A welding positioner's frame is moved about the works by overhead crane, before and after its drives go in. It needs one lifting point on top.

- The point is welded on the centreline of a flat steel deck, 6 mm thick, by one fillet along each side.
- A crane hook up to 35 mm thick at its nose must pass through.
- The frame with its drive and electrics weighs 218 kg. Someone will sooner or later hook up the complete machine, so take 450 kg, doubled for snatching: 8.8 kN. The complete machine's weight is centred about 260 mm in front of the point and 180 mm below the deck's top, so it hangs nose down and the pull leans back by nearly 50°.
- A turning table sweeps past in front, so the point may take no more than 30 mm fore and aft and stand no more than 75 mm high.
- It must be easy to see.
- 60 are needed a year.

A flat plate with a hole is enough here: 12 mm S235, laser cut, welded upright across the deck and painted yellow. It takes only 12 mm fore and aft.

The hook sets the bore at 42 mm. Its centre is 30 mm up, which leaves 9 mm of plate under the hole, so a 6 mm fillet fits below the edge. With a height of 62 mm there are 11 mm above the hole. At 8.8 kN the two shear planes there see 8,800/(2 × 11 × 12) = 33 MPa.

The base is 92 mm long and the sides taper to 68 at the top. Two fillets along the base give about 770 mm² of throat, so the weld carries only 11 MPa in a straight pull. The top corners are rounded to 12 mm so that they don't catch slings or sleeves.

A 6 mm deck is too thin for the complete machine. Its leaning pull puts 6.5 kN across the plate, 51 mm up, or 330 N m. The eye stands that, at 330,000/(92 × 12²/6) = 150 MPa at its foot and 6,500 × 31/(47 × 12²/6) = 179 MPa beside the bore, 20 mm up, where 47 mm of width is left. The welds see about 65 MPa. But the deck, taking half on each side, sees 165,000/(92 × 6²/6) = 300 MPa, and S235 yields at 235. So the deck's designer is asked for 10 mm, which brings it down to 165,000/(92 × 10²/6) = 108 MPa. The eye and its welds stay the same. The thicker deck adds 6 kg, so the frame comes to 224 kg. The deck's designer is also asked to have "Frame only, 230 kg" painted on the deck beside the eye, because the complete machine swings nose down as it leaves the floor; that one is lifted in slings. Neither is done yet, so no eye is to be welded on until the deck is 10 mm thick, nor used until the sign is there. The model below is of the eye alone.

The part in CadQuery (millimetres):

```python
"""Lifting eye, drawn lying flat: y runs up from the deck, z fore and aft."""

import cadquery as cq

EYE_T = 12
EYE_BASE = 92  # needs a deck 10 mm thick
EYE_TOP = 68
EYE_H = 62
EYE_BORE, EYE_BORE_Z, EYE_R = 42, 30, 12

result = (
    cq.Workplane("XY")
    .polyline([(-EYE_BASE / 2, 0), (EYE_BASE / 2, 0), (EYE_TOP / 2, EYE_H), (-EYE_TOP / 2, EYE_H)])
    .close()
    .extrude(EYE_T)
    .edges("|Z and >Y")
    .fillet(EYE_R)
    .cut(cq.Workplane("XY").center(0, EYE_BORE_Z).circle(EYE_BORE / 2).extrude(EYE_T))
)
```
